A camera head is a tube that tilts on two fixed hollow trunnions. We need the caps that close its ends and carry it, 24 a year, for 30 m of water.

Datum is the tube's end seat on the tilt axis, outward positive. The tube's bore is 72 mm; the seat has six M2 threads on a 76.6 mm circle, one of them straight above the axis, and lies in an 82.6 mm recess. Each trunnion is 12 mm up to a shoulder at -4.9 mm, then widens to 16 mm by -2.8, with a 28 mm collar from 0 to 3 mm. A fixed 4 mm pin at 19.5 mm radius, straight below the axis in mid-travel, reaches in to 0 and must stop the head 150 degrees either way, against 1.2 N m.

Inside, gear and sensor come up to -11.2 mm near the axis, and the gear's 14.6 mm hub goes on to -10. A motor bracket needs fixing at (±14, 24.5); at the other end the sensor needs one of the same two places, and a board bracket 22.5 mm behind the axis, 11 mm above and below. The feet of all three stand at -7 mm, and the motor's pinion comes up to -7.5 mm at (0, 27.6).

Tube fit, bearing and shaft seal must share one axis, so the cap is turned from 6061 and only its stop arc and holes are milled and drilled.

A 71.94 mm spigot with an O-ring groove enters the tube, and a 2 mm flange rests on the seat. Water pushes the cap inward with 0.3 × π × 36² = 1.2 kN, so six small countersunk M2 screws are enough. A 12 × 21 × 5 bearing is pressed in against an inner lip, 0.1 mm short of the trunnion's shoulder, with a 16 × 24 × 4 lip seal outside it. The 30 mm dish beyond clears the trunnion's collar.

The pin runs in an arc 4.4 mm wide and 2.5 mm deep in the outer face, whose ends are the stops; they take 1.2 / 0.0195 = 62 N. The inner threads are blind and leave 2 mm of metal to the water. One cap carries both brackets' hole patterns, so it fits either end.

The model, in CadQuery:

```python
"""End cap. Z points outward from the tube's end seat, and Y up; X points ahead at the motor's end of the head, and back at the other."""

from math import atan2, cos, degrees, radians, sin
import cadquery as cq

TILT_RANGE = 150
LEAD = 0.4
TIGHT = 0.01
GROOVE_W = 2
GROOVE_DEPTH = 1.15
HEAD_R = 41
HEAD_BORE = 36
HEAD_HALF = 55
STOP_R, STOP_D, STOP_PLAY, STOP_DEPTH = 19.5, 4, 0.2, 2.5  # a pin in each support runs in an arc in the end cap
CAP_FLANGE = 53
CAP_INNER = 46
CAP_GROOVE = 47.5
CAP_SCREW_CIRCLE = 38.3
BRIDGE_SCREWS, SHELF_SCREWS = [(-14, 24.5), (14, 24.5)], [(-22.5, 11), (-22.5, -11)]
COARSE = {2: 0.4, 2.5: 0.45, 3: 0.5, 4: 0.7, 5: 0.8}
CLEARANCE = {2: 2.4, 2.5: 2.9, 3: 3.4, 4: 4.5}
SUNK_HEAD = {2: 4.4, 2.5: 5.5, 3: 6.72, 4: 8.96}  # the cone's full diameter, and so the countersink's: ISO 7046 to M2.5, ISO 10642 from M3


def polar(radius, angle, origin=(0, 0)):
    return origin[0] + radius * cos(radians(angle)), origin[1] + radius * sin(radians(angle))


def ring(radius, count, start=0):
    return [polar(radius, start + 360 * k / count) for k in range(count)]


def bearing_of(a, b):
    return degrees(atan2(b[1] - a[1], b[0] - a[0]))


def chamfered(section):
    """The points of a section whose corners are (r, z) or (r, z, chamfer)."""
    points = []
    for a, p, b in zip(section[-1:] + section, section, section[1:] + section[:1]):
        points += [polar(p[2], bearing_of(p, q), p) for q in (a, b)] if len(p) > 2 else [p]
    return points


def turned(section):
    """A half section on XZ, revolved about Z."""
    return cq.Workplane("XZ").polyline(chamfered(section)).close().revolve(360, (0, 0, 0), (0, 1, 0))


def tapped(face, spots, d, screw_depth):
    """Blind threads for screws that reach screw_depth."""
    pitch = COARSE[d]
    thread, drill = screw_depth + 1.6 * pitch, screw_depth + 3.2 * pitch
    core = d - pitch
    tool = turned([(0, 0), (d / 2, 0), (d / 2, -thread), (core / 2, -thread), (core / 2, -drill), (0, -drill - 0.3 * core)]).val()
    return cq.Workplane(face).pushPoints(spots).eachpoint(lambda loc: tool.moved(loc), useLocalCoordinates=True)


HEAD_BEARING_Z, HEAD_SEAL_Z, DISH_Z, HEAD_SEAL = 43, 48.5, 52.5, (16, 24, 4)
END_CAP = [(r, z - CAP_FLANGE, *c) for r, z, *c in [(9, HEAD_BEARING_Z - 1), (13, HEAD_BEARING_Z - 1, LEAD), (13, CAP_INNER), (HEAD_BORE - 0.03, CAP_INNER, 0.6), (HEAD_BORE - 0.03, CAP_GROOVE), (HEAD_BORE - GROOVE_DEPTH, CAP_GROOVE), (HEAD_BORE - GROOVE_DEPTH, CAP_GROOVE + GROOVE_W),
           (HEAD_BORE - 0.03, CAP_GROOVE + GROOVE_W), (HEAD_BORE - 0.03, CAP_FLANGE), (HEAD_R, CAP_FLANGE), (HEAD_R, HEAD_HALF, 0.2), (15, HEAD_HALF), (15, DISH_Z), (HEAD_SEAL[1] / 2, DISH_Z, 0.3), (HEAD_SEAL[1] / 2, HEAD_SEAL_Z), (10.5 - TIGHT / 2, HEAD_SEAL_Z), (10.5 - TIGHT / 2, HEAD_BEARING_Z), (9, HEAD_BEARING_Z)]]
CAP_INSIDE = cq.Plane((0, 0, CAP_INNER - CAP_FLANGE), (-1, 0, 0), (0, 0, -1))
CAP_OUTSIDE = cq.Workplane("XY", origin=(0, 0, HEAD_HALF - CAP_FLANGE))


def stop_groove():
    sweep_to = TILT_RANGE - degrees(STOP_PLAY / STOP_R)
    start, end = -90 - sweep_to, -90 + sweep_to
    half = STOP_D / 2 + STOP_PLAY
    inner, outer = STOP_R - half, STOP_R + half
    return (
        cq.Workplane("XY", origin=(0, 0, HEAD_HALF - CAP_FLANGE))
        .moveTo(*polar(outer, start))
        .threePointArc(polar(outer, -90), polar(outer, end))
        .threePointArc(polar(half, end + 90, polar(STOP_R, end)), polar(inner, end))
        .threePointArc(polar(inner, -90), polar(inner, start))
        .threePointArc(polar(half, start - 90, polar(STOP_R, start)), polar(outer, start))
        .close()
        .extrude(-STOP_DEPTH)
    )


cap = (
    turned(END_CAP)
    .copyWorkplane(CAP_OUTSIDE)
    .pushPoints(ring(CAP_SCREW_CIRCLE, 6, 30))
    .cskHole(CLEARANCE[2], SUNK_HEAD[2], 90)
    .cut(stop_groove())
    .cut(tapped(CAP_INSIDE, BRIDGE_SCREWS + SHELF_SCREWS, 2.5, 5))
)

result = cap
```
